- Fixed axle for a chain sheave and a hose sheave, side by side at the head of a forklift mast.
- Datum: inboard face of the first of three lugs; distances run outboard.
- Lugs: 0 to 15, 56 to 71 and 112 to 127 mm, each with a 40.3 bore.
- The hose sheave turns between the first two, on a 40.15 bore, almost unloaded.
- The chain sheave turns between the last two, on a bush of 40 bore and 40 length. At relief pressure it presses with 44 kN.
- Room: 150 inboard; outboard a ram's rod stands 27 beyond the last lug.
- The pin goes in from inboard and must come out for sheave changes.
- 300 a year.

The bush sets the diameter: 39.95 mm, so that it runs freely. With 44 kN on a bush 40 mm long, the pin bends between lugs 56 mm apart: 22 kN x (28 - 10) mm = 396 N m. That is 63 MPa, and shear adds 18 MPa. Strength is no concern; wear is. I turn the pin from quenched and tempered 42CrMo4, which gives the bush a harder track than mild steel.

One pin spans all three lugs, so both sheaves share an axis and only one piece has to be drawn out.

A head of 50 x 5 mm stops it at the first lug. Beyond the last lug a groove, 37.5 mm across and 1.85 wide, takes a standard 40 mm circlip. It starts 127.4 mm from the head, which leaves 0.4 mm of play over the lugs. The pin ends 6 mm past the start of the groove, well short of the ram's rod.

The model, in build123d:

```python
"""Sheave pin."""

from build123d import *

LUG_PITCH = 56


def chamfered(section):
    points, corners = [Vector(c[0] / 2, c[1]) for c in section], []
    for k, (p, c) in enumerate(zip(points, section)):
        corners += [p + (q - p).normalized() * c[2] for q in (points[k - 1], points[(k + 1) % len(points)])] if len(c) > 2 else [p]
    return [(round(2 * p.X, 4), round(p.Y, 4)) for p in corners]


class Turned(BasePartObject):
    """A section of (diameter, z) or (diameter, z, chamfer), revolved about z."""

    def __init__(self, section, mode=Mode.ADD):
        super().__init__(Solid.revolve(Face(Wire.make_polygon([(d / 2, 0, z) for d, z in chamfered(section)])), 360, Axis.Z), mode=mode)


SHEAVE_PIN_L = 2 * LUG_PITCH + 15.4
length = SHEAVE_PIN_L

with BuildPart() as pin:
    Turned([(0, -5), (50, -5, 1), (50, 0), (39.95, 0), (39.95, length), (37.5, length), (37.5, length + 1.85), (39.95, length + 1.85), (39.95, length + 6, 1), (0, length + 6)])

result = pin.part
```
